Design the door seal of a steam autoclave. It sits in a groove in the round door disc, between radius 201 and 210 mm and 8 mm deep. Opposite is the chamber's flat steel rim, from radius 191 to 214 mm. With the door locked, disc and rim are 3 mm apart.

The lock can draw the door in by only 3 mm, with a small motor, so the seal must close with little force. It then holds up to 2.8 bar of steam from the inside, normally at up to 137 °C. Users pull it out by hand to clean the groove, and wipe it with detergent or ethanol. It must not fall out when the door swings. We build 600 machines a year, with one seal each.

Little closing force and 2.8 bar call for a seal that the steam itself tightens. The ring has a thin lip that leans inward. Steam gets between lip and disc and presses the lip on the rim.

Free, the lip's tip stands 5.5 mm above the disc. The locked gap is 3 mm, so closing bends it by 2.5 mm, or, with the lift of the squeezed foot (see below), by up to 2.7 mm cold and 2.9 mm straight after a run, within the lock's 3 mm. The tip lies at radius 192 mm, 1 mm outside the start of the flat rim, and bending moves it about 0.6 mm further in, so the door must hang true.

In the top 2 mm of the 9 mm groove the foot has a band 9.8 mm wide. That grip of 0.4 mm a side holds it without glue, and a hand can still pull it out. Below the band the foot is 8.4 mm wide, which leaves 0.3 mm a side for the rubber to move into. The body is only 2 mm proud, to stay off the rim, and a foot 9.8 mm wide all the way down would spoil this. Squeezed rubber keeps its volume and could there only rise, by 8 × 0.8 / 9 = 0.7 mm. Closing would then have to bend the lip by 3.2 mm, 0.2 mm more than the lock can draw, and the body would stand 2.7 mm proud. At 137 °C silicone has grown by about 9% in volume, which would add some 0.8 mm and press the body on the rim. With the narrow foot the lift is at most 0.2 mm cold and about 0.6 mm at 137 °C, and the body stays clear. On a door closed again at 100 °C, straight after a run, the lift is about 0.4 mm and the lip bends by 2.9 mm, still within the lock's 3 mm.

Silicone suits the steam and the cleaning. The ring is compression-moulded and parted at the band's lower outer edge and under the lip's tip, which keeps the flash off the sealing face.

The part in build123d (millimetres):

```python
"""Gasket. The lip leans inward, so that steam presses it on the rim. z = 0 is the groove's floor, and +z points to the rim."""

from build123d import *

GROOVE, GROOVE_DEPTH, LIP_R, LIP_H = (201, 210), 8, 192, 13.5


def outline(points, plane=Plane.XY):
    """A polygon; a third number rounds that corner."""
    with BuildSketch(plane) as s:
        Polygon(*[p[:2] for p in points], align=None)
        for u, v, r in (p for p in points if len(p) > 2 and p[2]):
            fillet(s.vertices().sort_by_distance((u, v, 0))[0], r)
    return s.sketch


def turned(points, mode=Mode.ADD):
    revolve(outline(points, Plane.XZ), Axis.Z, mode=mode)


a, b, h = GROOVE[0] - 0.4, GROOVE[1] + 0.4, GROOVE_DEPTH
BAND, RELIEF = 2, 0.7  # the foot grips only in the groove's top; below, it is narrower a side, as room for squeezed and hot rubber
with BuildPart() as p:
    turned([(a + RELIEF, 0), (b - RELIEF, 0), (b - RELIEF, h - BAND), (b, h - BAND), (b, h + 1), (b - 1, h + 2), (a + 2, h + 2),
            (LIP_R + 1, LIP_H), (LIP_R, LIP_H), (LIP_R, LIP_H - 1.5), (a, h + 0.3), (a, h - BAND), (a + RELIEF, h - BAND)])

result = p.part
```
